Behind this door sits the radiator of a sprayer's diesel, so besides closing the engine bay it must let in air: at least 0.04 m² of open area, without letting leaves through.

The bay's side leans inward by 14 degrees. Datum: its lower front corner, with sizes along and up the slope. The opening is 694 long and 361 high.

Two hinges sit at the top edge, centred at 106 and 586 along. Their leaves lie on the door's outside, with M5 screws 18 to each side of those centres and 329 up. A latch keeper, also outside, has M5 screws at 584 and 638 along, 30 up. Hinges and keeper want the door's outer face 16 mm out from the bay's side. The roof's edge is turned down behind the door, from 335 up. The bay's two end frames also lie behind it, up to 26 and from 660 along. All three are flush with the bay's side, and the door shuts against them.

One person swings it up and over by about 226 degrees, on to rubber buffers. 200 a year.

A flat sheet would flutter and leave the 16 mm step open, so the door is a shallow tray: 2 mm DC01 with all four edges turned in by 16 mm. That closes the step, stiffens the sheet and puts the outer face where hinges and keeper want it. At 679 × 353 mm it keeps 2 to 13 mm clear in its opening. It weighs about 3.5 kg, light enough to throw over with one hand.

Air comes through 171 slots of 40 × 7 mm, slanted by 24 degrees in six staggered rows. Each opens 270 mm², together 0.046 m². Seven millimetres keeps most leaves out, and a strip of about 5 mm stays whole between the rows. The laser cuts them with the blank, so they need no punch.

Six 7.1 mm holes take M5 rivet nuts for hinges and keeper, as 2 mm is too thin to tap. The door has no other round holes: one of 13 mm, at nearly twice the slots' width, would let in bits of leaf that the slots keep out.

CAD program (FreeCAD, mm):

```python
"""Right door, drawn in its place on the sprayer.

x points to the sprayer's left, -y is its nose, z is up from the ground. The opening's lower front corner
lies at (-570, 104, 860), and its lower edge is the crease.
"""

import math
import FreeCAD as App
import Part
from FreeCAD import Vector

CREASE_X, CREASE_Z = 570, 860
EAVE_X, EAVE_Z = 482, 1210
SKIN = 2  # covers
DOOR_Y, DOOR_V, DOOR_DEPTH = (106, 785), (2, 355), 16  # along the robot, and up the side from the crease
HINGE_Y = (210, 690)
HINGE_V = 361
LATCH_Y = 715
VENT_W, VENT_L, VENT_SLANT, VENT_PITCH = 7, 40, 24, (21, 42)
Z = Vector(0, 0, 1)


def grid(us, vs):
    return [(u, v) for u in us for v in vs]


def flange(start, end, t, r, depth):
    """Bends a flange up from the edge start to end of a flat sheet, to the left of that edge."""
    run = (end - start).normalize()
    out = run.cross(Z)

    def at(u, v):
        return start + out * u + Z * v

    def bend(radius):
        """Quarter circle from the sheet to the upright flange."""
        k = radius * math.sqrt(0.5)
        return Part.Arc(at(0, r + t - radius), at(k, r + t - k), at(radius, r + t)).toShape()

    section = Part.Wire([
        bend(r + t),
        Part.makeLine(at(r + t, r + t), at(r + t, depth)),
        Part.makeLine(at(r + t, depth), at(r, depth)),
        Part.makeLine(at(r, depth), at(r, r + t)),
        bend(r),
        Part.makeLine(at(0, t), at(0, 0)),
    ])
    return Part.Face(section).extrude(end - start)


RIVET_NUT = 7.1  # hole
SIDE_LEAN = math.atan2(CREASE_X - EAVE_X, EAVE_Z - CREASE_Z)
DOOR_LEAF_SCREWS = [(y + dy, HINGE_V - 32) for y in HINGE_Y for dy in (-18, 18)]
KEEPER_SCREWS = grid((LATCH_Y - 27, LATCH_Y + 27), (30,))


def vent():
    """An upright slot around the origin, long enough to pass through the skin."""
    r, h = VENT_W / 2, (VENT_L - VENT_W) / 2
    wire = Part.Wire([
        Part.makeLine(Vector(r, -h, -1), Vector(r, h, -1)),
        Part.Arc(Vector(r, h, -1), Vector(0, h + r, -1), Vector(-r, h, -1)).toShape(),
        Part.makeLine(Vector(-r, h, -1), Vector(-r, -h, -1)),
        Part.Arc(Vector(-r, -h, -1), Vector(0, -h - r, -1), Vector(r, -h, -1)).toShape(),
    ])
    return Part.Face(wire).extrude(Vector(0, 0, SKIN + 2))


def door_tray(vented):
    """A shallow tray with slanted vents wherever vented(y, v) holds.

    It lies flat: x runs along the robot, y up the side from the crease, and z into the robot from the outer face.
    """
    (u0, u1), (v0, v1) = DOOR_Y, DOOR_V
    gap = 2 * SKIN
    web = [Vector(u0 + gap, v0 + gap, 0), Vector(u1 - gap, v0 + gap, 0),
           Vector(u1 - gap, v1 - gap, 0), Vector(u0 + gap, v1 - gap, 0)]
    sheet = Part.Face(Part.makePolygon(web + web[:1])).extrude(Vector(0, 0, SKIN))

    slots = [(DOOR_Y[0] + VENT_PITCH[0] * (i + j % 2 / 2), 85 + VENT_PITCH[1] * j) for i in range(33) for j in range(6)]
    slot = vent().rotated(Vector(0, 0, 0), Z, VENT_SLANT)
    openings = [slot.translated(Vector(y, v, 0)) for y, v in slots if vented(y, v)]
    openings += [Part.makeCylinder(RIVET_NUT / 2, SKIN + 2, Vector(y, v, -1)) for y, v in DOOR_LEAF_SCREWS + KEEPER_SCREWS]
    sheet = sheet.cut(openings)

    flanges = []
    for a, b in zip(web, web[1:] + web[:1]):
        ease = (b - a).normalize() * 0.5
        flanges.append(flange(a + ease, b - ease, SKIN, SKIN, DOOR_DEPTH))
    return sheet.fuse(flanges).removeSplitter()


# stand the tray up on the right side, above the crease
along = Vector(0, 1, 0)
up = Vector(math.sin(SIDE_LEAN), 0, math.cos(SIDE_LEAN))
inward = Vector(math.cos(SIDE_LEAN), 0, -math.sin(SIDE_LEAN))
origin = Vector(-CREASE_X, 0, CREASE_Z) - inward * DOOR_DEPTH

result = door_tray(lambda y, v: 150 < y < 750)
result.Placement = App.Placement(origin, App.Rotation(along, up, inward, "XYZ"))
Part.show(result)
```
